Background: a drone's control flap is a thin skin over a light frame. This spar runs along the flap just behind its hinge line and carries the hinges.

What it must suit, in mm from the hinge line and along it from the wing's root:
- the skin's inner faces, 18.9 apart at 9 behind the line and 18.5 at 12 behind;
- end ribs, which leave room from 8.4 to 880 along the line;
- four hinge shanks, 4.5 thick, through its mid-height at 60, 310, 570 and 820, bonded also into blocks behind it;
- a control horn and six ribs, bonded to its rear face at 12 behind;
- a pushrod force of up to 71 N at the horn, 425 along, and 20 N of air load.

Twenty are needed a year, for left and right flaps alike.

The pushrod's 71 N acts between the second and third hinges, and the nearer one takes 71 × 145/260 = 40 N. That is little for a shank bonded through wood, so 3 mm plywood is enough, with the skin and the blocks behind sharing the work.

The spar fills the space from 9 to 12 mm behind the hinge line. The skin narrows toward the rear, so I take the height from the rear face: 18.2 mm, which leaves 0.15 mm for glue above and below. A plain rectangle can then be laser-cut without a bevel, and the slightly wider gap in front fills with glue.

It is 868.5 mm long and stops about 1.6 mm short of each slanted end rib. The four holes are 4.7 mm, which gives the shanks a film of glue and leaves almost 7 mm of wood above and below. Being flat and even in height, the same spar fits either flap.

The model, in FreeCAD:

```python
"""Elevon spar, lying flat: x runs along the hinge line from the wing's root, y is up, and z = 0 is mid-thickness, 10.5 behind that line."""

import math
import FreeCAD as App
import Part
from FreeCAD import Vector

GLUE = 0.15
PLY = 3
ELEVON_WALL = 0.6
PANEL = 869
ROOT_HINGE, TIP_HINGE, ELEVON_CHORD = -532, -697, 146
ELEVON_NOSE = 10.6
ELEVON_TAIL = 1.5
ELEVON_SPAR = 10.5
HINGES = [60, 310, 570, 820]
HINGE_HOLE = 4.7


def tan(degrees):
    return math.tan(math.radians(degrees))


HINGE_LENGTH = math.hypot(PANEL, ROOT_HINGE - TIP_HINGE)
ELEVON_DEPTH = ELEVON_CHORD * PANEL / HINGE_LENGTH  # square to the hinge line
ELEVON_LEAN = math.degrees(math.asin(ELEVON_NOSE / math.hypot(ELEVON_DEPTH, ELEVON_TAIL)) - math.atan(ELEVON_TAIL / ELEVON_DEPTH))


def elevon_half(behind, wall=ELEVON_WALL + GLUE):
    """Half the elevon's thickness at a distance behind the hinge line, less wall."""
    return (ELEVON_NOSE - wall) / math.cos(math.radians(ELEVON_LEAN)) - behind * tan(ELEVON_LEAN)


half = elevon_half(ELEVON_SPAR + PLY / 2)
spar = Part.makeBox(HINGE_LENGTH - 16, 2 * half, PLY, Vector(10, -half, -PLY / 2))
holes = [Part.makeCylinder(HINGE_HOLE / 2, PLY + 2, Vector(x, 0, -PLY / 2 - 1)) for x in HINGES]

result = spar.cut(holes)
Part.show(result)
```
